This part clamps a seal to a rocking vacuum piston and forms the piston's crown. Air left above it limits the vacuum. Heights are from the floor of the piston's socket.
- Socket: 65 mm diameter, rim at 3.3. A 4 mm hole, 2 mm deep, lies 22 mm off centre, across the shaft.
- Seal: PTFE ring with a 65 mm hole, 0.8 mm thick, lying on the rim. It needs centring and about 0.1 mm of nip.
- One central M6 countersunk screw.
- Cylinder: 75 mm bore.
- Valve plate: at 6.95 when the piston is at the top. On the axis a 5.7 mm screw head hangs 2.0 mm below it; within 8 mm of the axis a reed's foot hangs 0.6 mm.
- Crank: 10 mm throw, its pin 100.55 below the floor. The piston rocks up to 5.7°.
- Up to 490 N lifts the part.
- Make 20,000 a year.

The crown must nearly touch the plate, yet rock beneath it. At a total height of 6.5 mm the gap is 0.45 mm. The edge of a flat crown would rise 0.58 mm just past top centre and strike. The top is therefore a shallow roof, two 1.4° slopes beside a flat, 20 mm wide ridge along the shaft, which keeps at least 0.40 mm. A pip in the piston's hole holds the ridge in line.

Die casting in A380 forms roof and pip. The underside is then turned in one chucking, since its heights set both gap and nip. A 20 mm hub lands on the socket's floor and the rest clears it by 0.2 mm. A 64.9 mm step centres the seal. A 1.5 mm wide bead at height 4.0 presses the seal, whose top is at 4.1, by 0.1 mm.

A 16 mm recess leads down to the countersunk screw, whose head lies 2 mm below the crown, so the plate's screw dips in freely.

The part in FreeCAD (millimetres):

```python
"""Cup retainer."""

from math import radians, tan
import FreeCAD as App
import Part
from FreeCAD import Vector

STOCK = 0.4
BORE = 75
RIDGE_STOCK = 0.25
CROWN_SLOPE = 1.4
RETAINER_T, RETAINER_H, RETAINER_HUB, RELIEF, RECESS_D, RECESS_H = 2.5, 6.5, 20, 0.2, 16, 2
SINK_D = 13.44  # head of ISO 10642 M6
CUP_T = 0.8
CUP_BORE = 65
BEAD_W = 1.5
PISTON_D = BORE - 2 * CUP_T - 0.2
PIP_R = 22


def lean(length, angle):
    return length * tan(radians(angle))


def turned(*outline):
    """A solid of revolution about z from (radius, z) corners."""
    points = [Vector(r, 0, z) for r, z in outline]
    face = Part.Face(Part.makePolygon(points + points[:1]))
    return face.revolve(Vector(0, 0, 0), Vector(0, 0, 1), 360)


def retainer_casting():
    """The crown's ridge is z = 0 and lies along the shaft, where a pip keeps it; the two slopes clear the plate as the piston rocks."""
    edge, step, hub, rim, floor = PISTON_D / 2, CUP_BORE / 2 + STOCK, RETAINER_HUB / 2, -RETAINER_T - STOCK, RELIEF - RETAINER_H
    body = turned((RECESS_D / 2 - STOCK, STOCK), (edge - 0.15, STOCK), (edge, rim), (step, rim), (step - 0.15, floor), (hub, floor), (hub - 0.2, -RETAINER_H - STOCK),
                  (2.6, -RETAINER_H - STOCK), (2.5, 1 - RETAINER_H), (6.2, -RECESS_H))
    pip = Part.makeCone(3.8 / 2, 3.8 / 2 - lean(1.7, 5), 1.7, Vector(0, PIP_R, floor), Vector(0, 0, -1))

    side, bottom = BORE / 2, -RETAINER_H - 2
    eaves = RIDGE_STOCK - lean(side, CROWN_SLOPE)
    gable = [(-side, bottom), (side, bottom), (side, eaves), (0, RIDGE_STOCK), (-side, eaves), (-side, bottom)]
    crown = Part.Face(Part.makePolygon([Vector(-side, y, z) for y, z in gable])).extrude(Vector(BORE, 0, 0))
    return body.fuse(pip).common(crown)


def retainer_underside():
    """(radius, z) corners, turned in one chucking with the hub: a step centres the cup, and a narrow bead nips it."""
    step, bead, land = CUP_BORE / 2 - 0.05, CUP_BORE / 2 + BEAD_W, RELIEF - RETAINER_T
    return [(step, -RETAINER_H), (step, -RETAINER_T), (bead, -RETAINER_T), (bead + RELIEF, land), (BORE / 2, land)]


retainer = retainer_casting()
retainer = retainer.cut(Part.makeBox(BORE, BORE, 1, Vector(-BORE / 2, -BORE / 2, 0)))
retainer = retainer.cut(turned(*retainer_underside(), (BORE / 2, -RETAINER_H)))
retainer = retainer.cut(Part.makeCylinder(RETAINER_HUB / 2 + 1, 1, Vector(0, 0, -RETAINER_H), Vector(0, 0, -1)))

# the inlet reed's screw dips in above the retainer's
sink = (RECESS_D - SINK_D) / 2 - RECESS_H
retainer = retainer.cut(turned((0, 1), (RECESS_D / 2, 1), (RECESS_D / 2, sink), (3.3, sink - (RECESS_D / 2 - 3.3)),
                               (3.3, -RETAINER_H - 1), (0, -RETAINER_H - 1)))

result = retainer.removeSplitter()
Part.show(result)
```
